- Job: the upright at one end of a pipe-roll stand. It carries a hand-wound jack and guides the jack's screw inside it.
- Heights are from the floor. A square foot tube, 63.5 mm outside with 6.35 mm walls, lies from 19 to 82.5; the post is held in both its walls. Gussets brace it up to 208.5.
- Inside, two bronze guides of 39.9 mm diameter must pass freely after welding; one slides over the whole lift.
- The upper guide's 48 mm flange rests on the post's top at 376. A cap with a 49.5 mm skirt bore fits round the top. Two opposed M6 set screws at 370 hold it, and must hold when the stand hangs from its beam.
- Load: 8.9 kN down, with 0.89 kN along the pipe acting at 996.
- Painted, indoor workshop. 1,200 a year.

The guides decide the tube. Cold-drawn S355 tube, 48.3 mm outside with a 4 mm wall, has a 40.3 mm bore as drawn. That leaves 0.4 mm on the 39.9 mm guides, enough for a little weld distortion, so 1,200 posts a year need sawing and no boring.

Above the gussets the side load bends it with 890 N × 787 mm = 700 N m. The section modulus is 5,700 mm³, so that is 123 MPa, plus 16 MPa from the weight: comfortable in S355.

It is 363 mm long, from 13 to 376. The lower end stands 6 mm below the foot tube, which leaves an edge to weld to at the lower wall as well as the upper.

Two drilled spots, 6.6 mm across, sit 6 mm below the top on opposite sides. The set screws seat in them, so the cap is held by shape and not by friction alone. The drill's point stops 0.5 mm short of the bore, which stays smooth.

The part in OpenSCAD (millimetres):

```openscad
// Post, upright. Its lower end is z = 0, which is POST_Z (13 mm) above the floor.

$fn = 96;

PLATE = 6;
POST_D = 48.3;
POST_WALL = 4;
POST_TOP = 376;
FOOT_UNDER = 19;
POST_Z = FOOT_UNDER - PLATE;  // the post is welded into both walls of the foot tube
POST_BORE = POST_D - 2 * POST_WALL;
CAP_SCREW_Z = -9;
BUSH_FLANGE = 3;
CAP_Z = POST_TOP + BUSH_FLANGE;
SPOT_DEPTH = 1.5;  // the cap's screws seat in drilled spots, so the base hangs safely from the beam
DRILL_SLOPE = tan(31);
SPOT_D = 6.6;  // ISO 273 hole for an M6 screw
SPOT_Z = CAP_Z + CAP_SCREW_Z - POST_Z;
SIDES = [-1, 1];
eps = 0.01;

// A round length on the z axis.
module rod(d, z0, z1) {
    translate([0, 0, z0])
        cylinder(d = d, h = z1 - z0);
}

// A drilled spot with its shoulder at z = 0 and its tip below.
module spot() {
    rotate_extrude()
        polygon([
            [0, -SPOT_D / 2 * DRILL_SLOPE],
            [SPOT_D / 2, 0],
            [SPOT_D / 2, POST_WALL],
            [0, POST_WALL]
        ]);
}

module post() {
    difference() {
        rod(POST_D, 0, POST_TOP - POST_Z);
        rod(POST_BORE, -eps, POST_TOP - POST_Z + eps);
        for (s = SIDES)
            translate([0, s * (POST_D / 2 - SPOT_DEPTH), SPOT_Z])
                rotate([-s * 90, 0, 0])
                    spot();
    }
}

post();
```
